- Body-side half of the fold joint in a drone's arm. Datum: centre of the joint face, x outboard, y left, z up, mm.
- Inboard: a tube, 40 outside, ending at x = −43, with a 3.2 hole on each side (±y) at x = −79 and −50.
- Outboard: the arm's flange rests on x = 0 and centres on a 45° cone, 41 at the face and 2.5 high.
- A lock sleeve, 56 outside, reaches in to x = −13; its M50 × 2 thread, cut to 50.12, covers x = −11 to 1.
- The arm's link, 22 high with its washers, turns 125° clockwise about an upright pin at (−29, −27) and stops on a face 7.5 behind it. Pin: shank 5.97, head 11.97, keyed by a 3 mm dowel at z = 15.5.
- A catch pivots on an M3 screw at (−22.5, 25.3, 10), pushed by a 4.6 mm spring at y = 27.9, z = −12.
- A 13 mm conduit passes through.
- Thrust: 130 N, 352 outboard.
- 1,200 a year.

Tube seat, cone and thread must share one axis, so this is first a turned part, from 6061 bar. The mill then adds what isn't round.

The tube's seat is 40.3 mm in diameter and 48 mm deep, which leaves a glue line of 0.15 mm, with three holes for the glue and four M3 screws as backup. Outside it is 46 mm, a wall of 2.85 mm. A 34 mm bore runs on for the conduit.

A block 24 mm long and 40 mm high carries the pin. A slot 22.2 mm high splits it into two lugs of about 9 mm, the upper bored 12 mm for the pin's head, the lower 6 mm. The slot's floor is the folded stop. The slot also breaks the thread over some 53 degrees; the rest still takes the sleeve.

A flat at y = 25.3 mm seats the catch. The part is hard anodised, so I cut the thread 0.12 mm under size. The coat would also close the pin's bores by 0.04 mm, more than the pin's play of 0.03 mm, and tighten the five M3 threads by 0.08 mm. So I have these and the dowel's hole plugged while the part is anodised: they stay bare, and keep the size they were cut to.

CAD program (build123d, mm):

```python
"""Hinge socket. Body side of the fold: socket for the stub, lugs for the pin, seat for the catch, thread for the sleeve, cone for the arm."""

import math
from build123d import *

def tan(degrees):
    return math.tan(math.radians(degrees))


def aim(point, out):
    """A place whose z axis points along out: the mouth of a hole, or the seat of a screw's head."""
    return Location(Plane(point, z_dir=out))


UP = (0, 0, 1)
PITCH = {3: 0.5, 4: 0.7, 5: 0.8, 6: 1}  # ISO metric coarse
DRILL_POINT = 118
DOWEL_TIGHT = 2.98
TUBE_D = 40
HINGE_X, HINGE_D, HINGE_FLOOR, HINGE_BORE, BOND = -91, 46, -43, 34, 0.3  # a glue line of 0.15 round a tube as it is sold
HINGE_BEAD = (48, 3)  # round the socket's mouth
HINGE_SCREW_X, GLUE_HOLE_X, GLUE_HOLE_D = (-79, -50), (-79, -64.5, -50), 5
BLOCK_X, BLOCK_Y, BLOCK_H, BLOCK_D, LUG_R = (-42, -18), (-35, 31.5), 40, 51, 8
LOCK_D = 50
LOCK_L = 13
LOCK_RELIEF = 47
LOCK_ALLOWANCE = 0.12  # the socket's thread is cut so much under, and the sleeve's so much over; of the 0.24 their coats take up 0.16
CONE_D = 41
CONE_L = 2.5
PIN_AT = (-29, -27)
PIN_D = 6
PIN_HEAD = (12, 11.5)
KEY_Z = 15.5
LINK_H = 20
LINING = (8.2, 14, 1)
SLOT_Z, SLOT_BACK = (-LINK_H / 2 - LINING[2], LINK_H / 2 + LINING[2] + 0.2), 7.5
CATCH_AT = (-22.5, 10)
CATCH_Y = 25.3
CATCH_HUB = 5.5
CATCH_THREAD_L = 6.5
SPRING_AT = (27.9, -12)
SPRING_FLOOR = -39
SPRING_HOLE = 5
POD_FILLET = 6.5


def point_length(d):
    return d / 2 / tan(DRILL_POINT / 2)


class Drilled(BasePartObject):
    """A hole with a flat end, or one that runs through, down from the current places."""

    def __init__(self, d, depth):
        super().__init__(Solid.make_cylinder(d / 2, depth, Plane(origin=(0, 0, -depth))), mode=Mode.SUBTRACT)


class Tapped(BasePartObject):
    """A blind thread, drilled three pitches and a half deeper."""

    def __init__(self, d, depth):
        core, deep = d - PITCH[d], depth + 3.5 * PITCH[d]
        outline = [(0, 0, 0), (d / 2, 0, 0), (d / 2, 0, -depth), (core / 2, 0, -depth), (core / 2, 0, -deep), (0, 0, -deep - point_length(core))]
        super().__init__(Solid.revolve(Face(Wire.make_polygon(outline)), 360, Axis.Z), mode=Mode.SUBTRACT)


class Turned(BasePartObject):
    """A turned shape from its diameters and their places along the axis."""

    def __init__(self, profile, axis=Axis.Z, mode=Mode.ADD):
        outline = [(d / 2, 0, at) if axis == Axis.Z else (at, 0, d / 2) for d, at in profile]
        super().__init__(Solid.revolve(Face(Wire.make_polygon(outline)), 360, axis), mode=mode)


def outline(points):
    """A face inside the points, whichever way they run round."""
    area = sum(p[0] * q[1] - q[0] * p[1] for p, q in zip(points, points[1:] + points[:1]))
    return Face(Wire.make_polygon(points if area > 0 else points[::-1]))


def both_sides(places, radius):
    return [aim((x, side * radius, 0), (0, side, 0)) for x in places for side in (1, -1)]


HINGE_SCREWS = both_sides(HINGE_SCREW_X, HINGE_D / 2)
GLUE_HOLES = [aim((x, 0, HINGE_D / 2), UP) for x in GLUE_HOLE_X]
CATCH_THREAD = aim((CATCH_AT[0], CATCH_Y, CATCH_AT[1]), (0, 1, 0))
CATCH_PAD_X = CATCH_AT[0] - CATCH_HUB
SLOT_FLOOR = PIN_AT[0] - SLOT_BACK
PIN_KEY = aim((BLOCK_X[0], PIN_AT[1], KEY_Z), (-1, 0, 0))
HINGE_TAIL = [(HINGE_BEAD[0] - 1, HINGE_X), (HINGE_BEAD[0], HINGE_X + 0.5), (HINGE_BEAD[0], HINGE_X + HINGE_BEAD[1]), (HINGE_D, HINGE_X + HINGE_BEAD[1] + 2.5),
              (HINGE_D, BLOCK_X[0])]
HINGE_SEAT = [(TUBE_D + BOND + 1, HINGE_X), (TUBE_D + BOND, HINGE_X + 0.5), (TUBE_D + BOND, HINGE_FLOOR), (HINGE_BORE, HINGE_FLOOR)]
LOCK_MALE = LOCK_D - LOCK_ALLOWANCE
HINGE_NOSE = [(CONE_D - 2 * CONE_L, CONE_L), (CONE_D, 0), (LOCK_MALE - 2.6, 0), (LOCK_MALE, -1.3), (LOCK_MALE, -LOCK_L), (LOCK_RELIEF, -LOCK_L),
              (LOCK_RELIEF, BLOCK_X[1])]
HINGE_MOUTH = [(HINGE_BORE + 1, CONE_L), (HINGE_BORE, CONE_L - 0.5)]


def hinge_block():
    with BuildSketch() as block:
        with Locations((BLOCK_Y[0], 0)):
            RectangleRounded(BLOCK_Y[1] - BLOCK_Y[0], BLOCK_H, 2, align=(Align.MIN, Align.CENTER))
        Circle(BLOCK_D / 2)
        fillet([v for v in block.vertices() if abs(math.hypot(v.X, v.Y) - BLOCK_D / 2) < 0.01], POD_FILLET)
    return block.sketch


def hinge_plan():
    """Seen from above, the lugs are rounded."""
    with BuildSketch() as plan:
        with Locations((BLOCK_X[0], BLOCK_Y[0])):
            Rectangle(BLOCK_X[1] - BLOCK_X[0], 2 * BLOCK_H, align=Align.MIN)
        fillet(plan.vertices().group_by(Axis.Y)[0], LUG_R)
    return plan.sketch


# Hard anodised with the pin's two bores, the dowel's hole and the five M3 threads plugged: these stay bare
with BuildPart() as socket:
    with BuildSketch(Plane.YZ.offset(BLOCK_X[0])):
        add(hinge_block())
    extrude(amount=BLOCK_X[1] - BLOCK_X[0])
    with BuildSketch():
        add(hinge_plan())
    extrude(amount=BLOCK_D, both=True, mode=Mode.INTERSECT)
    Turned([(0, HINGE_X), *HINGE_TAIL, (HINGE_D, BLOCK_X[1]), *HINGE_NOSE[::-1], (0, CONE_L)], Axis.X)
    Turned([(0, HINGE_X), *HINGE_SEAT, *HINGE_MOUTH[::-1], (0, CONE_L)], Axis.X, Mode.SUBTRACT)
    with Locations((SLOT_FLOOR, 0, SLOT_Z[0])):
        Box(BLOCK_H, BLOCK_H, SLOT_Z[1] - SLOT_Z[0], align=(Align.MIN, Align.MAX, Align.MIN), mode=Mode.SUBTRACT)
    with Locations((CATCH_PAD_X, CATCH_Y, 0)):
        Box(BLOCK_H, 10, BLOCK_D, align=(Align.MIN, Align.MIN, Align.CENTER), mode=Mode.SUBTRACT)
    with Locations((*PIN_AT, BLOCK_H / 2)):
        Drilled(PIN_D, BLOCK_H)
        Drilled(PIN_HEAD[0], BLOCK_H / 2)
    with Locations(PIN_KEY):
        Drilled(DOWEL_TIGHT, PIN_AT[0] - BLOCK_X[0])
    with Locations(aim((CATCH_PAD_X, *SPRING_AT), (1, 0, 0))):
        Drilled(SPRING_HOLE, CATCH_PAD_X - SPRING_FLOOR)
    with Locations(CATCH_THREAD):
        Tapped(3, CATCH_THREAD_L)
    with Locations(HINGE_SCREWS):
        Drilled(3, 5)
    with Locations(GLUE_HOLES):
        Drilled(GLUE_HOLE_D, 5)

result = socket.part
```
